This piece closes the motor room of a robot's elbow and carries the shaft's rear bearing. Datum: the housing's seat face, z away from the motor, angles from the side port.

- Housing: 60.05 mm bore below the seat; 64 mm pocket above it, with 5 mm radius lobes round three M3 threads at radius 34.5 mm, 80°, 205° and 280°.
- Bearing 17 × 26 × 5, z −4.4 to 0.6, free to slide; above it a wave washer, 1.4 mm high, 40 N.
- Three M3 posts: radius 22.5 mm, 0°, 120°, 240°.
- Sensor bracket: two M2 screws at radius 23 mm, 90°, 5.25 mm to either side.
- Brake pin: 4 mm stem, 5.5 mm long, radius 20.5 mm, 180°; its collar lands at z 3; side load 40 N at z 5.3, and a blow of 0.048 J there from the wheel if power fails at full speed.
- Motor leads rise at radius 24.75 mm, 325°.
- Windings end at z −3.5; a wheel spins from z 4.5.
- 600 a year.

Bearing seat and locating spigot must share one axis, so the piece is turned from 6061-T6; its outline and holes are then milled.

The spigot is 60.02 mm across and 2.5 mm deep, which centres it in the housing's bore and stays 1 mm off the windings. Above it a 3 mm plate fills the pocket with 0.5 mm to spare, and three ears take the screws.

The bearing's seat is 26.03 mm, so the outer ring can slide. A 1 mm lip at the top backs the wave washer. A short hub carries the seat down to z −4.4.

Plate and spigot together are 5.5 mm thick where the posts, bracket and pin sit. That guides the pin's whole stem when it is down. With tilt the edge of a plain hole would see 40 / (4 × 5.5) + 6 × 40 × 5 / (4 × 5.5²) = 12 MPa, which the aluminium would bear.

It would not bear the blow. If wheel and pin together give 0.1 mm, the force peaks at 2 × 0.048 J / 0.1 mm = 960 N, and that edge would see 280 MPa against a yield of 276 MPa; a pin caught half down would press harder still. A plain 4 mm hole would be beaten wide. So the hole is a 6.98 mm reamed seat for a hardened bush, 4 mm bore and 7 mm outside, cut to 5.5 mm and pressed in flush. The aluminium then sees 960 / (7 × 5.5) + 6 × 960 × 5 / (7 × 5.5²) = 161 MPa. A pin caught half down is struck up to 0.7 mm higher, but the bush still spreads the blow over its whole length: 960 / (7 × 5.5) + 6 × 960 × 5.7 / (7 × 5.5²) = 180 MPa. The bush is bought 8 mm long, which would reach the windings; it is cut at its rounded end, so that it guides the pin right up to the plate's face.

A 9 mm slot, open to the rim, passes the motor leads without threading them.

The model, in CadQuery:

```python
"""Medium carrier. Here z 0 lies 4 mm above the housing's seat face, so the brief's heights are these plus 4."""

import math
import cadquery as cq

rear, ledge = (17, 26, 5), 1  # bearing
preload = (25.6, 21.4, 0.3, 1.4)  # wave washer behind the rear bearing: outside, inside, sheet, fitted height
stator, stator_bore, stator_rim = 60, 40, 1.8  # frameless motor
deck, top, pilot, carrier_r = -4, -1, 2.5, 31.5  # bearing carrier
ears, ear_r, ear, post_r = (80, 205, 280), 34.5, 4.5, 22.5
pin_r = 20.5
motor_lead = 325  # where the motor's leads rise
FIT = 0.03
BOND = 0.05
LEAD = 0.5  # lead-in chamfer
BRAKE_ANGLE = 180
BUSH_SEAT = 6.98  # reamed for the brake pin's hardened bush, 4 x 7, here cut to 5.5 and pressed in flush
BRACKET = (6, 15, 5.5)  # encoder bracket: radial, across, high
BRACKET_PITCH = 10.5
CLEAR = 3.4  # M3

rear_z = top - ledge - preload[3] - rear[2]
bracket_r = pin_r - 0.5 + BRACKET[0] / 2
lead_r = (stator / 2 - stator_rim + stator_bore / 2 + 1.3) / 2
thick = top - rear_z


def polar(r, angle):
    return (r * math.cos(math.radians(angle)), r * math.sin(math.radians(angle)))


def circle_of(r, angles):
    return [polar(r, a) for a in angles]


def radial_slot(r, angle, length, width):
    """A slot along the radius, its middle at r; the length is between the centres of its ends."""
    return (
        cq.Workplane("XY", origin=(0, 0, rear_z))
        .center(r, 0)
        .slot2D(length + width, width)
        .extrude(thick)
        .rotate((0, 0, 0), (0, 0, 1), angle)
    )


def on_rim(edge):
    """Where an ear's side meets the round disc."""
    c = edge.Center()
    return abs(math.hypot(c.x, c.y) - carrier_r) < 0.01 and abs(c.y) > 0.01


# Eared disc
plan = cq.Workplane("XY", origin=(0, 0, rear_z)).circle(carrier_r).extrude(thick)
for a in ears:
    plan = plan.union(radial_slot(ear_r - 5, a, 10, 2 * ear))
plan = plan.edges("|Z").filter(on_rim).fillet(3.2)

# The way of the motor's leads
plan = plan.cut(radial_slot(lead_r + 10, motor_lead, 20, 9))

# Its pilot fits the bored stator seat H7/g6; the rear bearing's outer ring slides in it against a wave washer.
seat, spigot, rim = (rear[1] + FIT) / 2, (stator + BOND - FIT) / 2, ear_r + ear + 0.5
profile = [
    (seat, rear_z + LEAD),
    (seat + LEAD, rear_z),
    (seat + 2.5, rear_z),
    (seat + 2.5, deck - pilot),
    (spigot - 0.3, deck - pilot),
    (spigot, deck - pilot + 0.3),
    (spigot, deck),
    (rim, deck),
    (rim, top),
    (seat - 1.2, top),
    (seat - 1.2, top - ledge),
    (seat, top - ledge),
]
plate = (
    cq.Workplane("XZ")
    .polyline(profile)
    .close()
    .revolve(360, (0, 0, 0), (0, 1, 0))
    .intersect(plan)
)

# Holes for the ears' screws, the posts, the brake pin's bush and the encoder bracket
plate = (
    plate.copyWorkplane(cq.Workplane("XY", origin=(0, 0, top)))
    .pushPoints(circle_of(ear_r, ears))
    .hole(CLEAR)
    .pushPoints(circle_of(post_r, (0, 120, 240)))
    .hole(3)
    .pushPoints([polar(pin_r, BRAKE_ANGLE)])
    .hole(BUSH_SEAT)
    .pushPoints([(side * BRACKET_PITCH / 2, bracket_r) for side in (-1, 1)])
    .hole(2)
)

result = plate
```
